Reagent cartridges stand sunk into the deck of an automated pipetting machine. Each needs a seat under the deck that locates it for the pipettor.

- Datum: the deck's underside, at the centre of the cartridge's opening.
- The cartridge is 91.4 mm square with 7 mm corner radii. Its base must stand 22 mm below the datum.
- The deck is 6 mm thick and has M3 threads right through it at x ±30, y ±50 mm. Its opening is 93 mm square, with finger notches that widen it to 118 mm along x over the middle 44 mm.
- A second seat lies 112 mm away along y.
- The cartridge drops in by hand from above. A side force of 6 to 12 N should steady it, and fingers must still be able to pull it out.
- Hand pressure: up to 20 N downward.
- Spilled reagent must not run down to the electronics below.
- Room: 60 mm to each side along x, 45 mm down.
- Alcohol wiping. Two per machine, 600 a year.

The seat is an open box milled from one block of 6061-T6 and anodised. Its 4 mm floor is closed, and to keep spills from the electronics it is 120 mm long along x, which takes up all the room there. The deck's finger notches reach 59 mm from the centre; a box 108 mm square would reach only 54 mm and leave a slot 5 mm wide open on each side. At the notches' ends the rim laps the deck by only 1 mm, so it is sealed to the deck with neutral-cure silicone. The bead follows the edge of the deck's opening, inside the screws, and is smoothed from above into the corners at the notches.

The pocket is 92 mm square and 22 mm deep, so the cartridge has 0.3 mm on each side. Its 7 mm corners match the cartridge and let a 12 mm cutter reach the full depth.

Outside it is 108 mm wide along y, which leaves 4 mm to the next seat at 112 mm spacing. The walls are therefore 8 mm thick on the sides that face along y, and 14 mm on the two that close the notches. Both thicknesses are used:

- Four 3.4 mm holes run up through the 8 mm walls for long M3 screws into the deck, with 2.3 mm of metal on either side. No screw passes through the wet floor. But the deck's threads are open at the top and the screws fill only 4 mm of their 6 mm, so the screws must be fitted with thread sealant, or spills on the deck can seep down these holes.
- One 14 mm wall has an M5 thread right through it, 8 mm below the top, for a ball plunger that is screwed in from outside. Its sprung ball presses the cartridge against the opposite wall, which steadies it and lets go to a pull. The thread opens into the pocket 11.5 mm above the floor, and only about 1.3 ml fits below it beside the cartridge, so the plunger must be fitted with thread sealant.

The part in OpenSCAD (millimetres):

```openscad
// Cartridge bay. z = 0 is the deck's top face, 6 mm above the datum.

$fn = 96;

eps = 0.01;
SIDES = [-1, 1];
DECK_T = 6;
BAY_SIZE = [120, 108];  // along x, 1 mm past the deck's finger notches at each end
BAY_POCKET = 92;
BAY_H = 26;
SCREW_PITCH = [60, 100];
SCREW_L = 30;
CLEARANCE = 3.4;  // M3
PLUNGER = [BAY_POCKET / 2, 0, -DECK_T - 8];

// Blocks with round upright corners.
module pad(size, r, low, high) {
    translate([0, 0, low])
        linear_extrude(high - low)
            offset(r)
                square([size[0] - 2 * r, size[1] - 2 * r], center = true);
}

// A hole that runs up from its mouth.
module bore(d, depth) {
    translate([0, 0, -eps])
        cylinder(d = d, h = depth + eps);
}

difference() {
    pad(BAY_SIZE, 6, -DECK_T - BAY_H, -DECK_T);
    pad([BAY_POCKET, BAY_POCKET], 7, -DECK_T - BAY_H + 4, 0);
    translate(PLUNGER)
        rotate([0, 90, 0])
            bore(5, 15);  // M5, right through the wall
    for (x = SIDES, y = SIDES)
        translate([x * SCREW_PITCH[0] / 2, y * SCREW_PITCH[1] / 2, -DECK_T - BAY_H])
            bore(CLEARANCE, SCREW_L);
}
```
